A robot's arm has two parallel rails with a sliding guide midway between them. One cross member on the upper side must tie all three together at the arm's end.

It lies on three flat faces in one plane: a 36 mm wide block on each rail and the 74 mm wide guide. M6 bolts go through on one straight line, 28 and 114 mm to either side of the arm's centre. Further along the arm, the heads of two other bolts begin 24 mm from that line.

When the arm is fully out and loaded, the guide pushes on the member along the arm with 1,200 N, and the rails hold it back. The robot has a weight limit. Just one is made a year.

The push acts in the plane of the bar, so width is worth far more than thickness. I choose flat bar, 30 × 5 mm, laid flat on the three faces. Its 15 mm half-width stays 9 mm clear of the neighbouring bolt heads.

Each pair of bolts passes on half the load: 600 N over 114 − 28 = 86 mm gives 52 N m at the guide's bolts. Through a 6.6 mm hole the section modulus is still 742 mm³, because the hole lies on the neutral line. The stress is 70 MPa, less than a third of what 6061-T6 yields at.

The bar is 310 mm long and weighs about 0.12 kg. It is sawn from stock, and its four holes are marked out and drilled. A jig would not pay for one bar, and the 6.6 mm holes leave the M6 bolts 0.6 mm of play, in which the rails are lined up with the guide before the nuts are tightened.

The part in build123d (millimetres):

```python
"""End bar."""

from build123d import *

M6_HOLE = 6.6
TUBE_Y = 114
END_W = 30
END_T = 5
END_Y = 155
GUIDE_BOLT_Y = 28
SIDES = (-1, 1)
UP = (Align.CENTER, Align.CENTER, Align.MIN)
Z = Vector(0, 0, 1)


def drill(d, depth, way, *points):
    """Holes of that depth, which start at the points and run along way."""
    with Locations(*[Plane(Vector(p), z_dir=way) for p in points]):
        tool = Cylinder(d / 2, depth, align=UP, mode=Mode.PRIVATE)
    return tool


END_BOLTS_Y = [s * y for y in (TUBE_Y, GUIDE_BOLT_Y) for s in SIDES]

with BuildPart() as bar:
    Box(END_W, 2 * END_Y, END_T, align=UP)
    add(drill(M6_HOLE, END_T, Z, *[(0, y) for y in END_BOLTS_Y]), mode=Mode.SUBTRACT)

result = bar.part
```
